A heat sealer's platen is wiped through a hatch in the left side plate. Design the door over it.

From the hatch's centre, with y to the rear and z up: the hatch is 100 × 56 mm, in a flat, earthed steel plate with M3 threads at y −56 and y 68, both at z 14. A 5 mm sprung plunger comes through the plate at y 90, z 0. It belongs to a switch that cuts the mains, so the door has to hold it in flush with the plate, and must not stay in place once its screws are out.

The case's outer skin leaves a recess of 161 × 71 mm with 5.5 mm corners, centred at y 18, z 0. It is 3.6 mm deep, or 3.9 mm in its front quarter, and the door should end up nearly flush. The platen reaches 190 °C and passes 18 mm behind the plate's outer face. The user needs a grip for a finger that does not open into the hatch. Any metal must be earthed. 1,000 a year.

One door has to cover the hatch and press a switch 40 mm behind the hatch's edge, in a recess 3.6 mm deep. A flat plate 3.42 mm thick does this without folds and ends 0.2 to 0.5 mm below the skin. Aluminium keeps it to about 11,000 × 3.42 mm³ × 2.7 g/cm³ = 100 g, where steel would weigh nearly 300 g. The plunger can therefore push it off more easily when the screws are out. Metal also stands the heat and can be earthed through its screws.

It is laser cut to 160 × 70 mm with 5 mm corners, which leaves 0.5 mm all round. It overlaps the hatch by 7 mm above and below and by 12 mm in front. At the rear it runs 8 mm past the plunger's centre.

The finger grip is a half-round notch of 10 mm radius in the lower edge. It starts 14 mm behind the hatch, so solid plate lies behind it. Two 3.4 mm holes take the screws. The door is powder coated, which would insulate it from them, so a toothed lock washer goes under each head, bites through the coat and earths the door.

CAD program (CadQuery, mm):

```python
"""Side door.

The hatch's centre is at y = 22, z = 136. x = 0 is the door's inner face, which
lies on the side plate; -x points out of the case.
"""

import cadquery as cq

T_DOOR = 3.42
DOOR_AT, DOOR_SIZE, DOOR_R, DOOR_SCREWS, DOOR_NOTCH_Y = (40, 136), (160, 70), 5, [(-34, 150), (90, 150)], 96
CLEAR = {3: 3.4, 4: 4.5, 5: 5.5}


def holes(points, d, depth):
    """Holes in a face that looks along +x."""
    return cq.Workplane("YZ").pushPoints(points).circle(d / 2).extrude(-depth)


notch = (
    cq.Workplane("YZ")
    .center(DOOR_NOTCH_Y, DOOR_AT[1] - DOOR_SIZE[1] / 2)
    .circle(10)
    .extrude(-T_DOOR)
)

door = (
    cq.Workplane("YZ")
    .center(*DOOR_AT)
    .rect(*DOOR_SIZE)
    .extrude(-T_DOOR)
    .edges("|X")
    .fillet(DOOR_R)
    .cut(notch)
    .cut(holes(DOOR_SCREWS, CLEAR[3], T_DOOR))
)

result = door
```
